Two magnetic switches outside a plastic tower report the end positions of a turning shaft. Something must carry the magnet past them.

- The shaft is 8 mm across. Take its tip as datum, with down negative. A flat 3.5 mm from the axis runs from the tip to −7.
- The magnet is a rod, 3 mm across and 8 long, upright and opposite the flat. The switches start at 14 mm radius, so it should pass close to the tower wall.
- The tower's inside radius is 10.4 mm. A fixed boss hangs down to 2.5 above the tip, and the housing ends at −11.
- It must not slip in up to 1,290°/s with a hard stop at each end, and must come off for service.
- It must not shield the magnet. 5 to 60 °C. 1,500 a year.

Steel would draw the field away from the switches, so the lever is moulded in PBT-GF30, which is stiff and not magnetic.

A 12 mm hub, 9 mm high, surrounds the shaft. Its bore is 8.1 mm at the bottom and widens with draft. A 6 mm wide arm holds the magnet at 6.8 mm radius. The arm ends at 9.8 mm, which leaves 0.6 mm to the tower wall. The magnet is glued into a blind hole 8 mm deep, so 1 mm of resin carries it.

Opposite the magnet a tail runs out to 9.2 mm. It gives an M2.5 set screw about 5 mm of thread in the resin, where the hub wall alone would give 2. The screw presses on the shaft's flat, which fixes the angle and stops slip.

The outside has 1° of draft along the shaft. A side core forms the screw hole, which is tapped afterwards.

CAD program (FreeCAD, mm):

```python
"""Magnet lever. The set screw lies along +x, and the magnet opposite.

z = 0 is the lever's underside, which sits 7 mm below the shaft's tip, level with the end of the flat.
"""

import math
import FreeCAD as App
import Part
from FreeCAD import Vector

M2_5 = (2.5, 0.45)
DRAFT = 1
SHAFT_D = 8
REAR_FLAT = 3.5
MAGNET_LEVER_H = 9
MAGNET_HUB_D = 12
MAGNET_ARM_W = 6
MAGNET_TAIL = 9.2
MAGNET_D = 3
MAGNET_H = 8
MAGNET_R = 6.8
MAGNET_SCREW_AT = 3.5
SHARP = 0.001  # inset of the underside, so that its inner corners are still arcs


def polar(r, angle):
    return r * math.cos(math.radians(angle)), r * math.sin(math.radians(angle))


def lean(height, draft=DRAFT):
    """How far a drafted wall leans over its height."""
    return height * math.tan(math.radians(draft))


def outline(inset, z):
    """The lever's outline, moved inward by inset; the inner corners turn into arcs."""
    r = MAGNET_HUB_D / 2 - inset
    w = MAGNET_ARM_W / 2 - inset
    end = MAGNET_TAIL - inset

    # where the arm's sides meet the hub
    meet = math.degrees(math.asin(MAGNET_ARM_W / MAGNET_HUB_D))
    corner_x, corner_y = polar(MAGNET_HUB_D / 2, meet)
    hub_x, hub_y = polar(r, meet)
    dx, dy = polar(inset, 225 + meet / 2)
    mid_x, mid_y = corner_x + dx, corner_y + dy

    def line(a, b):
        return Part.LineSegment(Vector(*a, z), Vector(*b, z)).toShape()

    def arc(a, b, c):
        return Part.Arc(Vector(*a, z), Vector(*b, z), Vector(*c, z)).toShape()

    return Part.Wire([
        line((end, -w), (end, w)),
        line((end, w), (corner_x, w)),
        arc((corner_x, w), (mid_x, mid_y), (hub_x, hub_y)),
        arc((hub_x, hub_y), (0, r), (-hub_x, hub_y)),
        arc((-hub_x, hub_y), (-mid_x, mid_y), (-corner_x, w)),
        line((-corner_x, w), (-MAGNET_R, w)),
        arc((-MAGNET_R, w), (-MAGNET_R - w, 0), (-MAGNET_R, -w)),
        line((-MAGNET_R, -w), (-corner_x, -w)),
        arc((-corner_x, -w), (-mid_x, -mid_y), (-hub_x, -hub_y)),
        arc((-hub_x, -hub_y), (0, -r), (hub_x, -hub_y)),
        arc((hub_x, -hub_y), (mid_x, -mid_y), (corner_x, -w)),
        line((corner_x, -w), (end, -w)),
    ])


def magnet_lever_bore():
    return Part.makeCone(SHAFT_D / 2 + 0.05, SHAFT_D / 2 + 0.05 + lean(MAGNET_LEVER_H, 0.6), MAGNET_LEVER_H)


screw_hole = M2_5[0]

bore = magnet_lever_bore()
lever = Part.makeLoft([outline(SHARP, 0), outline(lean(MAGNET_LEVER_H), MAGNET_LEVER_H)], True, True)
lever = lever.cut(bore)
lever = lever.cut(Part.makeCylinder(MAGNET_D / 2 + 0.05, MAGNET_H, Vector(-MAGNET_R, 0, MAGNET_LEVER_H - MAGNET_H)))
lever = lever.cut(Part.makeCylinder(screw_hole / 2, MAGNET_TAIL - REAR_FLAT,
                                    Vector(REAR_FLAT, 0, MAGNET_SCREW_AT), Vector(1, 0, 0)))

result = lever
Part.show(result)
```
